- Closes a crossed roller bearing over its rollers and holds the output seal. Datum: the split face, positive toward the output.
- Rear half: pilot 70.99 across and 2.2 high; outside 85. A 72 × 1 mm O-ring in its face, in a groove from 71.4 to 74.2 across, seals against the split face.
- Roller row: 5 × 4.8 mm rollers at 45° on a 62 mm circle, centred at 2.
- Screws on a 79 mm circle: sixteen M3 × 20, which must reach 6 into the housing beyond the 7 mm rear half, and four M3 × 12 midway between them. Heads are 5.5 across.
- Bought lip seal 59 × 70 × 5; its lips run on the output ring's 59 mm land, from 6 to 11.5.
- An 86 mm bore must pass over the ring.
- Carries its share of 140 Nm tilting and 1,400 N side force.
- Dust outside, grease inside. Once hardened here, steel can only be ground.
- Yearly need: 3,000.

The screw lengths fix the seat for their heads at 7 mm from the split. The seal needs more depth than the track leaves below that level, so a collar rises 4 mm further. It is 73 mm across, which leaves the screw heads 0.25 mm, and has a 1.5 mm wall around the 70 mm seal seat. The seat is 5.2 deep, so the 5 mm seal sits just below the rim.

A 0.4 mm root radius at the collar's foot would hold a centred screw head 0.03 mm off its seat, and 0.2 mm if the screw lies against the inner side of its hole. So a groove runs round the foot instead, 0.8 mm wide and sunk 0.4 mm into the face under the heads, with 0.3 mm radii in its corners for the hardening. It stops 0.5 mm short of the screw holes and leaves the wall around the seal seat at 1.5 mm.

The front flank of the 90° vee starts at the 63.4 mm bore and ends in a relief beside the 71 mm pilot bore. That bore centres the ring on the rear half.

100Cr6 tube is turned and drilled soft, then hardened through to 60 HRC for the rollers. Track, pilot bore and split face are ground in one step, so the track is true to the surfaces that locate it. All twenty holes are plain 3.4 mm.

The part in CadQuery (millimetres):

```python
"""Front outer ring."""

import math
import cadquery as cq

EDGE = 0.3  # broken edge
LEAD = 0.5  # lead-in of bores, seats and spigots
QUENCH_R = 0.5  # in the corners of hardened seats
BARREL_D = 85
HALF_T = 7  # each half of the outer ring
TRACK_STEP = 2  # the track lies so far ahead of the split, on the rear half's pilot
SPLIT_PILOT_D = 71
COLLAR_D, COLLAR_L = 73, 4
FOOT_W, FOOT_L, FOOT_R = 0.8, 0.4, 0.3  # groove at the collar's foot, where a root radius would lift the screw heads
SEAL_D = 70
SEAL_SEAT_L = 5.2
TRACK_D = 62
ROLLER_D = 5
OUTER_APEX = TRACK_D / 2 + ROLLER_D / math.sqrt(2)  # of the 90 degree vee
TRACK_RELIEF = 0.5  # half the width of the grinding relief at each apex
OUTER_BORE = 63.4
SCREW_CIRCLE = 79
RING_SCREWS = 16
JOIN_SCREWS = 4
RING_ANGLE = 180 / RING_SCREWS  # each joining screw sits midway between two ring screws
RING_HOLE = 3.4


def half_section(corners):
    """The outline through corners (radius, z); a third number rounds that corner."""
    points = [corner[:2] for corner in corners]
    section = cq.Sketch().polygon(points + points[:1])
    for r, z, radius in (corner for corner in corners if len(corner) == 3):
        section = section.reset().vertices(cq.selectors.NearestToPointSelector((r, z, 0))).fillet(radius)
    return section.reset()


def outer_flank(track, way, reach):
    """A flank of the outer vee, on side way (1 or -1) of the track at z = track: from the bore until it is reach from that plane."""
    return [(OUTER_BORE / 2, track + way * (OUTER_APEX - OUTER_BORE / 2)), (OUTER_APEX - reach, track + way * reach)]


barrel, collar, seat, pilot, top = BARREL_D / 2, COLLAR_D / 2, SEAL_D / 2, SPLIT_PILOT_D / 2, HALF_T + COLLAR_L
section = half_section([
    *outer_flank(TRACK_STEP, 1, TRACK_RELIEF), (pilot, TRACK_STEP + TRACK_RELIEF, QUENCH_R), (pilot, EDGE), (pilot + EDGE, 0),
    (barrel - EDGE, 0), (barrel, EDGE), (barrel, HALF_T - EDGE), (barrel - EDGE, HALF_T),
    (collar + FOOT_W, HALF_T), (collar + FOOT_W, HALF_T - FOOT_L, FOOT_R), (collar, HALF_T - FOOT_L, FOOT_R),
    (collar, top - EDGE), (collar - EDGE, top), (seat + EDGE, top), (seat, top - LEAD),
    (seat, top - SEAL_SEAT_L, QUENCH_R), (OUTER_BORE / 2, top - SEAL_SEAT_L),
])

result = (
    cq.Workplane("XZ")
    .placeSketch(section)
    .revolve(360, (0, 0, 0), (0, 1, 0))
    .copyWorkplane(cq.Workplane("XY", origin=(0, 0, HALF_T)))
    .polarArray(SCREW_CIRCLE / 2, RING_ANGLE, 360, RING_SCREWS)
    .hole(RING_HOLE, HALF_T)
    .copyWorkplane(cq.Workplane("XY", origin=(0, 0, HALF_T)))
    .polarArray(SCREW_CIRCLE / 2, 0, 360, JOIN_SCREWS)
    .hole(RING_HOLE, HALF_T)
)
```
